A 40 kg fuel cell stack stands on a vehicle frame on four of these feet, 2,000 a year, each bolted to the vertical side wall of an aluminium plate. Taking the frame's top face and that wall as datums, the wall runs from 11.5 to 36.5 mm up and has two M5 threads 24 mm up and 22 mm apart, and the frame's M6 point lies midway between them, 13 mm out from the wall, with a screw head of D10 tightened from above. If one foot catches on something while the stack is lowered, its outer edge must bear the whole 392 N; the stack also goes into ships, and is stored at down to -25 °C.

Normally a foot carries a quarter of the weight, about 98 N. The case that sets its thickness is the whole stack caught on one tip. That gives 392 N x 18 mm in the upright neck, which is 24 mm wide and 3.04 mm thick: 7,056 N mm / 37 mm³ = 191 MPa. This is close to the yield of 304, so the bracket just holds and thinner sheet would bend.

It is cut from stainless sheet, which needs no coating, though salt air may stain it, and folded once. The cheek widens from 24 to 50 mm toward the top to hold both M5 screws.

The bend has an inner radius of 4.5 mm and ends 7.5 mm from the wall. The M6 head starts at 13 - 5 = 8 mm, so it sits flat with 0.5 mm to spare. The 6.6 mm hole is drilled after folding, because it lies only 2.2 mm from the bend. The foot ends in a rounded tip 19.5 mm out.

The part in OpenSCAD (millimetres):

```openscad
// Bracket.

$fn = 96;

WIDTH = 150;
BRACKET_W = 50;
BRACKET_NECK = 24;
BRACKET_T = 3.04;
BRACKET_BEND_R = 4.5;
BRACKET_TOP = 59.5;
BRACKET_WAIST_Z = 36;
BRACKET_FOOT_Z = 26.5;
BRACKET_SCREW_Z = 50.5;
BRACKET_SCREW_PITCH = 22;
BRACKET_SCREW_D = 5;
BRACKET_OUTER_R = BRACKET_BEND_R + BRACKET_T;
MOUNT_X = 88;
MOUNT_D = 6.6;
BRACKET_TIP_X = 94.5;
CHEEK_R = 4;
eps = 0.01;


module round_outer(r) {
    offset(r = r) offset(delta = -r) children();
}

module round_inner(r) {
    offset(r = -r) offset(delta = r) children();
}

module bracket_cheek() {
    top = BRACKET_TOP - BRACKET_FOOT_Z;
    screw_z = BRACKET_SCREW_Z - BRACKET_FOOT_Z;
    waist = BRACKET_WAIST_Z - BRACKET_FOOT_Z;
    // the neck runs down to 0, so that its cut end stays square
    half = [[BRACKET_NECK / 2, 0], [BRACKET_NECK / 2, waist], [BRACKET_W / 2, screw_z], [BRACKET_W / 2, top]];
    difference() {
        round_outer(CHEEK_R) round_inner(CHEEK_R)
            polygon(concat(half, [for (i = [3:-1:0]) [-half[i][0], half[i][1]]]));
        translate([-BRACKET_W / 2, -eps])
            square([BRACKET_W, BRACKET_OUTER_R + eps]);
        for (side = [-1, 1])
            translate([side * BRACKET_SCREW_PITCH / 2, screw_z])
                circle(d = BRACKET_SCREW_D + 0.5);
    }
}

// quarter bend, with short straight ends that reach into the cheek and the foot
module bracket_bend() {
    end = BRACKET_OUTER_R + eps;
    polygon(concat(
        [for (a = [180:3:270]) BRACKET_OUTER_R * [1 + cos(a), 1 + sin(a)]],
        [[end, 0], [end, BRACKET_T]],
        [for (a = [270:-3:180])
            [BRACKET_OUTER_R + BRACKET_BEND_R * cos(a), BRACKET_OUTER_R + BRACKET_BEND_R * sin(a)]],
        [[BRACKET_T, end], [0, end]]
    ));
}

module bracket_foot() {
    tip = BRACKET_TIP_X - WIDTH / 2;
    difference() {
        round_outer(BRACKET_NECK / 2 - 1)
            translate([-BRACKET_NECK, -BRACKET_NECK / 2])
                square([tip + BRACKET_NECK, BRACKET_NECK]);
        translate([-BRACKET_NECK - eps, -BRACKET_NECK / 2 - eps])
            square([BRACKET_OUTER_R + BRACKET_NECK + eps, BRACKET_NECK + 2 * eps]);
    }
}

module bracket() {
    difference() {
        union() {
            rotate([90, 0, 90])
                linear_extrude(BRACKET_T) bracket_cheek();
            rotate([90, 0, 0])
                linear_extrude(BRACKET_NECK, center = true) bracket_bend();
            linear_extrude(BRACKET_T) bracket_foot();
        }
        translate([MOUNT_X - WIDTH / 2, 0, -eps])  // for an M6 mounting screw
            cylinder(d = MOUNT_D, h = BRACKET_T + 2 * eps);
    }
}

bracket();
```
